The last link of a demolition robot's arm is a welded box. Its side plates and belly exist, and we need the plate that closes its back.

Origin is the wrist pivot; x runs to the tool pivot at 1,150 mm, and y points to the belly. The sides are 9.5 mm thick, 131 mm apart inside and about 163 mm high at mid-length and 143 mm at x = 900. Their back edges run from y = −97 at x = 400 to y = −81 at x = 780. The belly plate, 131 × 7.9 mm, lies at about y = 60. A 76.2 mm pivot tube crosses the box at (1000, −15).

The tool's cylinder runs outside the back, up to 300 mm from the box's middle at x = 900, and pushes the link's ends apart with 165 kN, or briefly 212 kN when it is forced back by the tool. The link works outdoors and takes knocks. 120 a year.

The cylinder stretches the box and bends it by up to 165 kN × 0.30 m = 50 kN·m at x = 900, with the back in tension. A plain rectangle of 7.94 mm S355 plate is enough. With sides and belly the section has about 12.4 × 10⁶ mm⁴ there, so the back sees 50 × 10⁶ × 65 / 12.4 × 10⁶ = 260 MPa, plus some 35 MPa of direct pull. That stays below the 355 MPa yield. At 212 kN the same sum gives about 380 MPa, but it leaves out the tool's own load, which bends the box the other way; this case is to be tested.

The plate is 131 mm wide, to fit between the sides, and 1,090 mm long. It is cut by laser and needs no bend: it is welded in at a slope of 1.8°, which follows the sides' taper and keeps it at least 4 mm inside their edges. The fillet welds lie in that corner.

Thickness is limited near the tool end. There the plate passes the pivot tube with 4 mm to spare, and 12.7 mm plate would touch it.

CAD program (CadQuery, mm):

```python
"""Outer arm back, drawn flat: x runs along it from its wrist end, y across the arm, z from its outer face towards the belly.

In the link, measured from the wrist pivot, the outer face starts at (20, -96) and slopes by 1.8 degrees towards the belly.
"""

import cadquery as cq

T8 = 7.94
T10 = 9.53
ARM3_HALF = 75 - T10

result = cq.Workplane("XY").box(1090, 2 * ARM3_HALF, T8, centered=(False, True, False))
```
